- A 30 mm square tube arm is welded to a post's 70 mm wide, 2 mm thick wall, close to one of its edges. This piece keeps that wall from flexing.
- Datum: the line where the arm's outer wall meets the post. From there the post's corner is 30 mm away along its face, and the angle between face and arm wall is 126°.
- One piece sits level with the arm's top wall, one with its bottom wall.
- The arm's own weld bead runs through the datum corner.
- Load: 250 N sideways at the arm's end, 160 mm from the post, reversing with the drive. Two pieces share it.
- Hands reach in here. 40 a year.

The moment is 250 × 160 = 40 N m, and the arm's outer wall alone would press on the middle of a thin wall. The gusset carries it to the post's corner, where the side wall backs it up. Its short edge is therefore 28 mm and ends 2 mm before the corner. Over the 65 mm now covered by arm and gusset, the moment becomes a force of about 0.6 kN, or 0.3 kN for each gusset. 3 mm of 6061-T6 is ample.

The long edge runs 60 mm back along the arm, so that the force enters gradually. Both tips are 4 mm wide, as a feather edge would melt away in the weld. The inner corner is snipped 3 mm to clear the arm's bead. It is laser cut, then tumbled for the hands' sake.

CAD program (OpenSCAD, mm):

```openscad
// Guide gusset. Carries a guide arm's top or bottom wall out to the post's corner; the origin is where the arm's outer wall meets the post.

$fn = 96;

SIDE_TURN = 30;  // the post's turn, seen from above; the arm's own turn adds to it
THIN_PLATE = 3;
GUIDE_ARM_TURN = 6;
GUIDE_MITRE = SIDE_TURN + GUIDE_ARM_TURN;
GUIDE_GUSSET_L = 60;     // along the arm
GUIDE_GUSSET_W = 28;     // along the post
GUIDE_GUSSET_TOE = 4;    // the blunt ends
GUIDE_GUSSET_SNIPE = 3;  // room for the arm's weld

function polar(r, angle) = [r * cos(angle), r * sin(angle)];

corner = polar(GUIDE_GUSSET_W, 90 - GUIDE_MITRE);
toe = polar(GUIDE_GUSSET_TOE, 180 - GUIDE_MITRE);

module outline() {
    polygon([
        [-GUIDE_GUSSET_SNIPE, 0],
        polar(GUIDE_GUSSET_SNIPE, 90 - GUIDE_MITRE),
        corner,
        corner + toe,
        [-GUIDE_GUSSET_L, GUIDE_GUSSET_TOE],
        [-GUIDE_GUSSET_L, 0]
    ]);
}

module gusset() {
    linear_extrude(height = THIN_PLATE)
        outline();
}

gusset();
```
